Two 10 x 19 x 5 mm ball bearings carry the input shaft of a robot's last wrist reducer, and their inner rings must be held 15.5 mm apart, face to face. The part that does this sits on the 10.01 mm shaft and turns with it at up to 5000 rpm. The inner rings' end faces reach out to 13 mm diameter, and a still sleeve of 16.5 mm bore, also 15.5 mm long, surrounds the space and keeps the outer rings apart. In running, the part passes on a bevel gear's thrust of about 30 N; at assembly, pressing on the second bearing loads it with up to 1 kN. The space is closed and greased. One wrist needs one, so 300 a year.

Pressing the bearing on is the hard moment for this part, not running, so I size it for 1 kN. A plain steel ring does the job, turned and bored from C45 bar, faced to length and blackened.

The bore is 10.1 mm. It slides over the 10.01 mm shaft with 0.09 mm of play, so only the bearings need a press fit. The outside is 12.5 mm, which keeps the ring within the inner rings' 13 mm faces and away from the seals and outer rings. It also clears the still sleeve by 2 mm all round.

The end area is π/4 x (12.5² - 10.1²) = 43 mm², less at the chamfered edges. There, 10.5 to 12.1 mm in diameter, 28 mm² remain, and 1 kN gives 35 MPa, which is low for this steel.

The length is 15.5 mm, the distance asked between the bearings. The ring must not come out shorter than the sleeve between the outer rings, or the pressing force goes through the balls and the bearings run clamped against each other. So each ring is measured with its sleeve and faced to be 0 to 0.05 mm the longer of the two. All four edges have 0.2 mm chamfers, so no burr can hold a bearing ring out of square.

CAD program (build123d, mm):

```python
"""J6 inner spacer."""

from typing import NamedTuple
from build123d import *

class Reducer(NamedTuple):
    """A strain wave unit: its flange seats on z = 0, its body lies below, its output face above."""
    name: str
    size: str
    ratio: int
    flange: tuple  # diameter, thickness
    body: tuple  # diameter, depth
    collar: tuple  # diameter, height
    output: tuple  # diameter, height, bore
    screws: tuple  # bolt circle, count, thread
    output_screws: tuple
    rear: tuple  # wall, its hole, width of the wave generator
    grams: tuple  # housing, output, wave generator
    hollow: tuple = ()  # bore, shaft, the pulley's bolt circle


ANVIL_WAY = 7  # through the J6 output to the back of the wave generator; the tool flange closes it
J6_GEAR = Reducer("J6 reducer", "unit 17 with input shaft", 30, (63, 15), (48, 3), (49, 18), (42, 23, ANVIL_WAY), (56, 12, 3), (13.5, 6, 3), (1.5, 16.5, 9), (240, 95, 115))
BEVEL_BACK = 14.5
SMALL_BEARING = (10, 19, 5)
J6_SPACERS = (10.1, 12.5), (16.5, 18.9)  # bore and outside, between the inner and between the outer rings of the J6 input
NOSE_FRONT = 43


def section(profile):
    return Face(Wire.make_polygon([(r, 0, z) for r, z in dict.fromkeys(profile)]))


def turned(profile, place=Location(), mode=Mode.ADD):
    """A profile (radius, z) revolved about the z axis of a place."""
    revolve(place * section(profile), Axis.Z.located(place), mode=mode)


def machine(cuts):
    for cut in cuts:
        add(cut.solids(), mode=Mode.SUBTRACT)


J6_BEARINGS_X = BEVEL_BACK, NOSE_FRONT - J6_GEAR.body[1] - SMALL_BEARING[2]


def spacer_profile(bore, d, length):
    c, r, inner = 0.2, d / 2, bore / 2
    return [(inner + c, 0), (r - c, 0), (r, c), (r, length - c), (r - c, length), (inner + c, length), (inner, length - c), (inner, c)]


J6_INNER_SPACER_PROFILE, J6_OUTER_SPACER_PROFILE = (spacer_profile(*sizes, J6_BEARINGS_X[1] - J6_BEARINGS_X[0] - SMALL_BEARING[2]) for sizes in J6_SPACERS)
profile = J6_INNER_SPACER_PROFILE
cuts = ()

with BuildPart() as piece:
    turned(profile)
    machine(cuts)

result = piece.part
```
